This arm holds one motor in the middle of a vertical duct of a toy quadcopter and brings its leads to the chassis. Datum: rotor axis, x toward the chassis, z up, mm.

- Motor: 8.5 × 20, front face z 30.1, shaft up, two 0.8 leads at the rear. It sheds 1.1 W in hover and up to 3.8 W at full throttle, on a fresh cell, into the propeller's air, and must be replaceable.
- Propeller hub: underside z 31.5.
- Duct: radius 28, with a notch that opens downward, 10.3 wide at its roof, z 31, and 11.2 at z 21.5.
- Chassis channel: from x 29.6, 8.6 wide, floor z 21.5, lower corners rounded 0.4. Lips at x 38.8 to 41.3 reach in to y ±3, underside z 26.55. A 1.6 screw hole comes up at x 31.3.
- A separate cover closes pod and arm from below; its two hooks, 1.6 wide at ±y, need ledges at z 21.1. Two slots in it, 3.4 wide at 142° and 218° from +x and open from z 11.1 up, let the air through to the motor.
- Loads: 0.36 N lift, 3 mN·m, crash knocks.
- 400,000 a year.

Lift bends the root by only 0.36 × 28.3 = 10 N·mm, so a light channel in 0.75 mm PP is enough, and PP gives way in a knock. The channel opens downward: the leads are laid in from below and the mould needs no side core.

The tongue is 8.4 × 5 mm, with its lower edges cut back to clear the seat's round corners. It slides under the lips and takes a 1.4 mm screw in a 3.1 mm boss, with a lead passing on each side. A 10.2 mm flange fills the notch in the duct wall down to z 21.5, but for a gap of up to 0.5 mm a side and a slot of 1.4 × 1.3 mm at its top. Toward the motor the arm narrows to 6 mm, to block less air.

The motor pushes up into a 10.3 mm pod against a 0.8 mm lip. Three straight ribs on an 8.41 mm circle grip the can over most of its length. Two windows, open at the foot, bare it to the air and let the pod spread. Two wedges, 0.8 mm proud, catch the cover.

The part in build123d (millimetres):

```python
"""Keel arm."""

import math
from build123d import *

DRAFT = 0.7
SHUT_OFF = 3.5  # lean of the windows and notches in which one half of a mould shuts on the other
WALL = 0.75
KEEL_DUCT = 56
KEEL_POD = 30.9
KEEL_SEAT = 21.5
KEEL_ARM = (KEEL_DUCT, KEEL_POD, KEEL_SEAT)
NOTCH_ROOF = 31
SMALL_PILOT = 1.1
ARM_W, ARM_NECK, ARM_H, ARM_DROP = 8.4, 6, 5, 4.4
ARM_TENON, TENON_EDGE, ARM_SCREW, ARM_BOSS = 14, 0.3, 3, 3.1
CRANK, GUSSET, FLANGE_W, KNUCKLE = (15, 20.5), 10, 10.2, 1.4
MOTOR_L = 20
POD_D, POD_BORE, POD_LIP, POD_BAND = 10.3, 8.42, 0.8, 3
WINDOWS = (142, 218)
WINDOW_TOP = 2.4
WINDOW_H = 15.5
CATCH_W, CATCH_Z, CATCH_OUT = 1.3, 11, 0.7  # wedges on the pod that the cap snaps over
SIDE, FRONT = Plane.YZ, Plane.XZ  # sketches in (y, z), stacked along +x; in (x, z), stacked along -y
CUT, KEEP = Mode.SUBTRACT, Mode.INTERSECT
SIDES = (1, -1)


def slope(degrees):
    return math.tan(math.radians(degrees))


def rect(u0, u1, v0, v1, r=0.0):
    return [(u0, v0, r), (u1, v0, r), (u1, v1, r), (u0, v1, r)]


def strip(line, width):
    """The outline of a band of that width along a line."""
    spots = [Vector(*p) for p in line]
    across = [Vector(a.Y - b.Y, b.X - a.X).normalized() for a, b in zip(spots, spots[1:])]
    out = [(m + n) * (width / 2 / (1 + m.dot(n))) for m, n in zip([across[0], *across], [*across, across[-1]])]
    return [(p.X, p.Y) for p in [s + o for s, o in zip(spots, out)] + [s - o for s, o in zip(spots, out)][::-1]]


def sketch(corners, level=0.0, inset=0.0, plane=Plane.XY):
    """A face of lines and corner arcs, level along the plane's normal, drawn in all round by inset."""
    spots = [Vector(p[0], p[1], level) for p in corners]
    hand = math.copysign(1, sum(a.cross(b).Z for a, b in zip(spots, spots[1:] + spots[:1])))
    bends = []
    for corner, before, spot, after in zip(corners, spots[-1:] + spots[:-1], spots, spots[1:] + spots[:1]):
        a, b = (spot - before).normalized(), (after - spot).normalized()
        spot += Vector(-a.Y - b.Y, a.X + b.X) * (hand * inset / (1 + a.dot(b)))
        if len(corner) > 2 and corner[2]:
            turn = math.atan2(a.cross(b).Z, a.dot(b))
            r = max(corner[2] - inset * math.copysign(1, turn * hand), 0.1)
            leg = r * math.tan(abs(turn) / 2)
            bends.append([spot - a * leg, spot + (b - a).normalized() * (math.hypot(leg, r) - r), spot + b * leg])
        else:
            bends.append([spot])
    edges = []
    for bend, following in zip(bends, bends[1:] + bends[:1]):
        edges += [Edge.make_three_point_arc(*bend)] if len(bend) > 1 else []
        edges.append(Edge.make_line(bend[-1], following[0]))
    return plane * Face(Wire(edges))


def drafted(corners, *levels, draft=DRAFT, inset=0.0, plane=Plane.XY):
    """Sketches for a ruled loft: full size at the first level, and leaning in by draft toward each of the others."""
    return [sketch(corners, z, inset + abs(z - levels[0]) * slope(draft), plane) for z in sorted(levels)]


def shut_off(corners, top, parting, foot, draft=DRAFT, inset=0.0):
    """A notch that opens downward: by SHUT_OFF as far as the mould's parting, and by draft from there on."""
    wide = inset - (top - parting) * slope(SHUT_OFF)
    return Solid.make_loft([face.outer_wire() for face in (*drafted(corners, parting, foot, draft=-draft, inset=wide), sketch(corners, top, inset))], True)


def slab(corners, start, end, inset=0.0, plane=Plane.XY):
    return Solid.extrude(sketch(corners, start, inset, plane), plane.z_dir * (end - start))


def pin(d, start, end, draft=DRAFT):
    """A round post or core pin on the z axis: d across at start, leaning in by draft toward end."""
    base = Plane((0, 0, start), x_dir=(1, 0, 0), z_dir=(0, 0, math.copysign(1, end - start)))
    high = abs(end - start)
    return Solid.make_cone(d / 2, d / 2 - high * slope(draft), high, base) if draft else Solid.make_cylinder(d / 2, high, base)


def arm_root(bore):
    """From the rotor's axis to the face of the arm's flange."""
    return bore / 2 + 0.3


def arm_line(pod, seat, end):
    """The arm's top from the pod to the end of its tenon: level, or cranked up to the frame."""
    low, top = pod - ARM_DROP, seat + ARM_H
    return [(0, low), *([(CRANK[0], low), (CRANK[1], top)] if top - low > 0.1 else []), (end, top)]


def arm_underside(pod, seat, end):
    foot = pod - POD_LIP - MOTOR_L + POD_BAND + 0.1
    return [(0, foot), (GUSSET - 0.5, foot), (GUSSET, pod - ARM_DROP - ARM_H), *[(x, z - ARM_H) for x, z in arm_line(pod, seat, end)[1:]]]


def arm_plan(end):
    return [(0, -ARM_NECK / 2), (6, -ARM_NECK / 2), (17, -ARM_W / 2), (end, -ARM_W / 2), (end, ARM_W / 2), (17, ARM_W / 2), (6, ARM_NECK / 2), (0, ARM_NECK / 2)]


def arm_channel(bore, pod, seat, play=0.0):
    """The cable way under the arm."""
    end = arm_root(bore) + ARM_TENON + 2
    with BuildPart() as channel:
        line = arm_line(pod, seat, end)
        roof = [(max(x, POD_D / 2 + 0.2), z) for x, z in strip(line, 2 * WALL)[::-1][:len(line)]]
        add(slab(roof + [(end, 0), (POD_D / 2 - 0.1, 0)], -ARM_W, ARM_W, plane=FRONT))
        loft(drafted(arm_plan(end), 0, NOTCH_ROOF, inset=WALL + play - seat * slope(DRAFT)), ruled=True, mode=KEEP)
    return channel.part


def pod_windows(pod):
    """Open at the foot, so that the pod is a split sleeve round the can."""
    foot = pod - POD_LIP - MOTOR_L
    plan = rect(2.5, POD_D / 2, -WINDOW_TOP / 2, WINDOW_TOP / 2)
    window = shut_off(plan, foot + WINDOW_H, foot + POD_BAND, foot - 1)
    return [window.rotate(Axis.Z, turn) for turn in WINDOWS]


def arm_body(bore, pod, seat):
    root, face, top = arm_root(bore), pod - POD_LIP, seat + ARM_H
    end, foot = root + ARM_TENON, face - MOTOR_L
    with BuildPart() as arm:
        # channel with a gusset and a chamfered tenon, notched flange, and the knuckle in front of the flange
        nose = [(end - 1, top), (end + 1, top - 0.6)]
        add(slab(arm_line(pod, seat, end)[:-1] + nose + arm_underside(pod, seat, end + 1)[::-1], -ARM_W, ARM_W, plane=FRONT))
        loft(drafted(arm_plan(end), 0, NOTCH_ROOF, inset=-seat * slope(DRAFT)), ruled=True, mode=KEEP)
        loft(drafted(rect(root, root + 1, -FLANGE_W / 2, FLANGE_W / 2), seat, NOTCH_ROOF), ruled=True)
        add(slab(rect(root - 1, root + 2, -0.7, 0.7), NOTCH_ROOF - 1.3, NOTCH_ROOF), mode=CUT)
        with Locations((root - 0.5, ARM_W / 2), (root - 0.5, -ARM_W / 2)):
            add(pin(1.8, seat, top + 0.3))
        loft(drafted([(root - 3, -3, 2.6), (root + 0.5, -3), (root + 0.5, 3), (root - 3, 3, 2.6)], top - 0.3, top + KNUCKLE, draft=5), ruled=True)
        add(arm_channel(bore, pod, seat), mode=CUT)

        # the tenon's lower edges clear the round corners of its seat
        edge = [(ARM_W / 2 - TENON_EDGE, seat), (ARM_W / 2 + TENON_EDGE, seat), (ARM_W / 2 + TENON_EDGE, seat + 2 * TENON_EDGE)]
        add([slab([(side * y, z) for y, z in edge], root + 1, end + 1, plane=SIDE) for side in SIDES], mode=CUT)

        # boss for the screw: a lead passes on each side of it, and the screw stays inside it
        with Locations((root + ARM_SCREW, 0, 0)):
            add(pin(ARM_BOSS, top - WALL, seat))
            add(pin(SMALL_PILOT + 0.04, seat, top - WALL), mode=CUT)

        # pod: the motor is pushed in from below, against the lip
        r = POD_D / 2
        revolve(sketch([(0, foot), (r - 0.25, foot), (r - 0.03, foot + 0.25), (r, foot + POD_BAND + 0.1), (r - 0.22, pod, 0.5), (0, pod)], plane=FRONT), Axis.Z)
        wedge = [(r - 0.3, foot + POD_BAND + 0.1), (r, foot + POD_BAND + 0.1), (r + CATCH_OUT, foot + CATCH_Z), (r - 0.3, foot + CATCH_Z)]
        add([slab([(side * y, z) for y, z in wedge], -CATCH_W / 2, CATCH_W / 2, plane=SIDE) for side in SIDES])
        b = POD_BORE / 2
        revolve(sketch([(0, foot), (b + 0.32, foot), (b + 0.18, foot + 0.3), (b, face - 1.5), (b, face), (2.2, face), (2.2, pod), (0, pod)], plane=FRONT), Axis.Z, mode=CUT)
        with PolarLocations(b + 0.395, 3, 60):  # straight crush ribs hold the can over the whole length of the drafted bore
            add([pin(0.8, foot + 1.2, face - 1.5, 0), pin(0.8, foot + 1.2, foot + 0.4, 16)])
        add(pod_windows(pod), mode=CUT)
    return arm.part


result = arm_body(*KEEL_ARM)
```
